From a tee in the middle of a press brake, oil at up to 230 bar goes to a cylinder on either side, 9.8 l/min to each, and one design of pipe must serve both sides. Taking the tee's middle as datum, the elbow's middle at the cylinder lies 838 mm outboard and 113 mm forward at the same height, with its socket facing the rear; both fittings are cutting-ring sockets for 14 mm tube, which stops 16 mm from the fitting's middle and needs 22 mm of straight end. The pressure comes and goes with every bend, a million times, and 400 pipes a year are needed.

Both ends lie at one height and at right angles, so a single 90 degree bend joins them. The pipe is then flat, and turned over it fits the other side.

I use seamless precision tube of 14 x 2 mm. At 230 bar the wall carries 23 x 14 / (2 x 2) = 80 N/mm², which is moderate for S235 under a million pulses. In the 10 mm bore 163 cm³/s flow at 2.1 m/s.

Measured to the corner, the legs are 822 and 97 mm long. The bend has a radius of 35 mm on the tube's axis, two and a half times its diameter. That leaves 62 mm straight on the short leg, and the elbow takes 22 mm of it, so the cutting ring grips round tube well away from the bend. The cut length is about 904 mm. Zinc plating keeps rust off.

CAD program (CadQuery, mm):

```python
"""Press pipe."""

import cadquery as cq

SIDE_X = 1025
JAW_FRONT = 95
CYL_HALF = JAW_FRONT
HIGH_PORT = (57, 245)  # y, z of the oil port in the cylinder's inboard face
PREFILL_W = 70
PIPE = (14, 2, 35)  # outside, wall, bend radius
ELBOW_H = 22
PIPE_SEAT = 16
TEE_Y = 170

d, wall, r = PIPE
valve = SIDE_X - CYL_HALF - PREFILL_W - ELBOW_H

# The pipe's corner and far end, measured from its first end
corner_x = valve - PIPE_SEAT
end_y = HIGH_PORT[0] + PIPE_SEAT - TEE_Y

path = (
    cq.Workplane("XY")
    .moveTo(0, 0)
    .lineTo(corner_x - r, 0)
    .tangentArcPoint((r, -r))
    .lineTo(corner_x, end_y)
)

result = cq.Workplane("YZ").circle(d / 2).circle(d / 2 - wall).sweep(path)
```
